Three gas burners and their valves need a common support on an oven's floor plate. Take heights from that plate, depths from the oven's front and widths from its centre. Valves of 24 mm diameter and burner tubes of 25 mm share axes 81 mm high, at 0 and ±167 mm. The valves' pipe, about 3 kg in all, has two lugs whose back faces are 118.7 mm deep, with M4 screws at ±92 mm, 68 mm high. Burners must lift out upward. Each needs an M8 flame probe 21.7 mm to its right and 12.5 mm above its axis; the probe reaches 34 mm from its seat, to a depth of 259 mm. A loose fire wall rests at 107 mm height, 215 to 239 mm deep. Floor vents of 70 x 10 mm, four per row at a 110 mm pitch, lie at 152 and 182 mm and must stay open. A gas pipe passes at 239 mm to the right. The support itself reaches about 150 °C; 300 a year.

Pipe lugs in front and probes behind need two walls at fixed depths, so I fold both from one blank as a channel. That keeps valves, burners and probes in line without a jig. It is 2 mm S235, laser-cut, folded, welded to the floor and painted, and 420 mm wide, which clears the gas pipe.

The front wall is 81 mm high. Its 28 mm notches pass the valves with 2 mm at each side, and two 5.4 mm holes take M4 clinch nuts for the lugs' screws.

The back wall rises to 107 mm to carry the fire wall. Its slots are 26 mm wide and open at the top, so a tube is guided with 0.5 mm each side and still lifts out. The 8.5 mm probe holes leave 4.4 mm of metal beside the slots.

Slots in the floor repeat the vents beneath.

The part in CadQuery (millimetres):

```python
"""Burner cradle. The wall in front carries the manifold; the wall behind guides the burners and holds the thermocouples."""

from math import cos, radians, sin
import cadquery as cq

LOW = 130
SKIN = 1
HEAVY = 2
PLATE = 3
BURNER_PITCH = 167
FRAME_LOW = LOW + SKIN
FLOOR = FRAME_LOW + PLATE
VENT_L = 70
VENT_W = 10
VENT_PITCH, VENT_GRID = (110, 70), (4, 6)
INTAKE_YS = (70, 95, 152, 182)  # rows of vents in the floor plate; the first two lie in front of the cradle
PIPE_D = 21.3
PIPE_Y = 105
PIPE_Z = 182
LUG_X = 92
LUG_SCREW = 20
BURNER_Z, BURNER_XS = 215, [-BURNER_PITCH, 0, BURNER_PITCH]
TUBE_D = 25
PORT_ANGLE = 60
RAIL_FRONT = PIPE_Y + PIPE_D / 2 + PLATE
RAIL_BACK = 227
RAIL_HALF, RAIL_RISE, NOTCH_W, PROBE_R = 210, 26, 28, 25
PROBE_X, PROBE_Z = PROBE_R * sin(radians(PORT_ANGLE)), BURNER_Z + PROBE_R * cos(radians(PORT_ANGLE))
SIDES = (-1, 1)

LUG_SCREWS = [(s * LUG_X, PIPE_Z + LUG_SCREW - FLOOR) for s in SIDES]

axis = BURNER_Z - FLOOR
front = cq.Workplane("XZ", origin=(0, RAIL_FRONT, 0))
back = cq.Workplane("XZ", origin=(0, RAIL_BACK, 0))

cradle = (
    cq.Workplane("YZ", origin=(-RAIL_HALF, 0, 0))
    .polyline([
        (RAIL_FRONT, axis),
        (RAIL_FRONT, 0),
        (RAIL_BACK, 0),
        (RAIL_BACK, axis + RAIL_RISE),
        (RAIL_BACK - HEAVY, axis + RAIL_RISE),
        (RAIL_BACK - HEAVY, HEAVY),
        (RAIL_FRONT + HEAVY, HEAVY),
        (RAIL_FRONT + HEAVY, axis),
    ])
    .close()
    .extrude(2 * RAIL_HALF)
)
# the bends, inside and then outside
cradle = cradle.edges("|X").filter(lambda e: abs(e.Center().z - HEAVY) < 0.01).fillet(HEAVY)
cradle = cradle.edges("|X and <Z").fillet(2 * HEAVY)

notches = (
    front.pushPoints([(x, axis) for x in BURNER_XS])
    .rect(NOTCH_W, NOTCH_W)
    .extrude(-HEAVY)
    .edges("|Y")
    .fillet(5)
)
guides = (
    back.pushPoints([(x, axis + RAIL_RISE) for x in BURNER_XS])
    .slot2D(2 * RAIL_RISE + TUBE_D + 1, TUBE_D + 1, 90)
    .extrude(HEAVY)
)
probes = (
    back.pushPoints([(x + PROBE_X, PROBE_Z - FLOOR) for x in BURNER_XS])
    .circle(8.5 / 2)
    .extrude(HEAVY)
)
cradle = cradle.cut(notches).cut(guides).cut(probes)

for y in INTAKE_YS:
    intakes = (
        cq.Workplane("XY", origin=(0, y, 0))
        .rarray(VENT_PITCH[0], 1, VENT_GRID[0], 1)
        .slot2D(VENT_L, VENT_W)
        .extrude(HEAVY)
    )
    cradle = cradle.cut(intakes)

cradle = cradle.cut(front.pushPoints(LUG_SCREWS).circle(5.4 / 2).extrude(-HEAVY))  # for M4 clinch nuts

result = cradle
```
